Each of three planet gears in a wheel's reducer turns on a pin, in a cage that is open between two walls. We need 900 pins a year.

- Outer wall: 5 mm thick, with a 12 mm hole right through. The pin goes in from here.
- Gap between the walls: 22.2 mm. The planet runs here on a needle bearing, 12 x 18 x 16, without an inner ring, between two thrust washers.
- Inner wall: 10 mm thick, with a 12 mm hole, 7 mm deep, in line with the first. This wall must stay closed on its far side.
- Another part turns 0.8 mm beyond the outer wall's face, so nothing may stand out.
- Load on the pin: 2.1 kN at peak torque, in both directions. The gear turns at 321 rpm on it, in grease.
- The pin may neither turn nor wander in use.

The needles run straight on the pin, so it has to be hard and smooth all over: 100Cr6, turned, hardened and ground.

Two walls share the load. Each takes 1.07 kN, and the bending moment in the middle is 1.07 x (11.1 - 4) = 7.6 N m. On 12 mm diameter that is 45 MPa, so the bearing's own size is ample.

The main choice is the fit. Most of the pin is ground 4 microns under 12 mm, which suits the needles and slides through the outer wall by hand. Only the last 4 mm to enter are 0.03 mm oversize, and they press into the outer wall. So the raceway isn't dragged through a tight hole, and one end alone holds the pin.

At 34.2 mm long it reaches 7 mm into the inner wall and ends flush outside. A chamfer of 0.5 mm leads the sliding end in. A taper 1 mm long, from 11.996 to 12.03 mm, leads the tight length in. Without it, that length would start with a square step of 0.017 mm, which can shave the hole and cost the pin some of its grip. The taper lies inside the outer wall and, with the chamfer at the outer end, leaves 3.5 mm there at the full 12.03 mm.

CAD program (CadQuery, mm):

```python
"""Second pin."""

import cadquery as cq

edge = 0.5              # lead-in chamfer on sharp edges
PRESS = 0.03
RACE = 0.004
NEEDLES_12 = (12, 18, 16)
PLANET_WASHER = 1
PLANET_2_W = 20
PLANET_PLAY = 0.2
PIN_2_HOLE = 7
PIN_2_LEAD = 1          # the taper that leads the tight length into the outer wall
CHEEK_T = 5
WINDOW_L = PLANET_2_W + 2 * PLANET_WASHER + PLANET_PLAY

tight_r = (NEEDLES_12[0] + PRESS) / 2
race_r = (NEEDLES_12[0] - RACE) / 2
length = CHEEK_T + WINDOW_L + PIN_2_HOLE

# from z = 0, the end that enters last and is tight in the outer wall
pin = (
    cq.Workplane("XZ")
    .polyline([
        (0, 0),
        (tight_r - edge, 0),
        (tight_r, edge),
        (tight_r, CHEEK_T - PIN_2_LEAD),
        (race_r, CHEEK_T),
        (race_r, length - edge),
        (race_r - edge, length),
        (0, length),
    ])
    .close()
    .revolve(360, (0, 0), (0, 1))
)

result = pin
```
